A gearbox hangs on a mixer's shaft and is kept from turning by an arm with a rubber bush. We need the fixed part that holds the bush's pin.

Take the shaft's axis and the end plate's outer face as datums. The pin is 36 mm in diameter, parallel to the shaft and 400 mm straight below it. A horizontal steel shelf, 488 mm wide, has its underside 147 mm below the axis and its outer edge 290 mm out. It's the only structure nearby. The gearbox's arm swings slightly in a plane that begins 307 mm out, so nothing but the pin may pass 290 mm.

At starting the pin is pushed sideways with 18.9 kN, 27 mm outside that 290 mm plane. Starts are frequent. We build thirty mixers a year.

The force is sideways, so a plate square to the shaft takes it in its own plane, where it's stiffest. I hang one from the shelf's underside by a weld, its outer face flush with the shelf's edge.

It's laser-cut from 20 mm stainless 304. The bending moment grows from the pin up to the shelf, and the outline follows it: 80 mm wide at the foot, 280 mm at the top. There the moment is 18.9 × 0.253 = 4.8 kN m, and 20 × 280²/6 mm³ keeps the stress at 18 MPa.

The thickness is there for twist. The bush pulls 37 mm outside the plate's middle, a torque of 700 N m. Just above the pin, where the plate is about 123 mm wide, that gives some 48 MPa.

The pin's hole is 36.5 mm, so the pin slips in, and it's then welded to the plate. The plate ends 45 mm below its centre, with the corners rounded to 25 mm.

The model, in OpenSCAD:

```openscad
// Torque anchor. Origin on the shaft's axis, in the plate's outer face,
// 290 mm out from the end plate; z points outward along the shaft, y up.

$fn = 96;

AXIS_H = 780;
SHELF_T = 20;
BLOCK_H = 125;
SHIM_T = 2;  // under the shaft's bearing, on the shelf; changed at assembly to set the shaft's height
SHELF_H = AXIS_H - BLOCK_H - SHIM_T - SHELF_T;
ARM_R = 400;
BUSH_BORE = 36;
ANCHOR_W = 280;

END_W = 80;
END_Y = -ARM_R - 45;
CORNER_R = 25;

top = SHELF_H - AXIS_H;
side_angle = atan2(top - END_Y, (ANCHOR_W - END_W) / 2);
corner_x = END_W / 2 - CORNER_R * tan(side_angle / 2);

module outline() {
    hull() {
        polygon([[-ANCHOR_W / 2, top], [0, -ARM_R], [ANCHOR_W / 2, top]]);
        // rounded lower corners, tangent to the end and the sloping sides
        for (x = [-corner_x, corner_x])
            translate([x, END_Y + CORNER_R])
                circle(r = CORNER_R);
    }
}

translate([0, 0, -SHELF_T])
    linear_extrude(height = SHELF_T)
        difference() {
            outline();
            translate([0, -ARM_R])
                circle(r = BUSH_BORE / 2 + 0.25);
        }
```
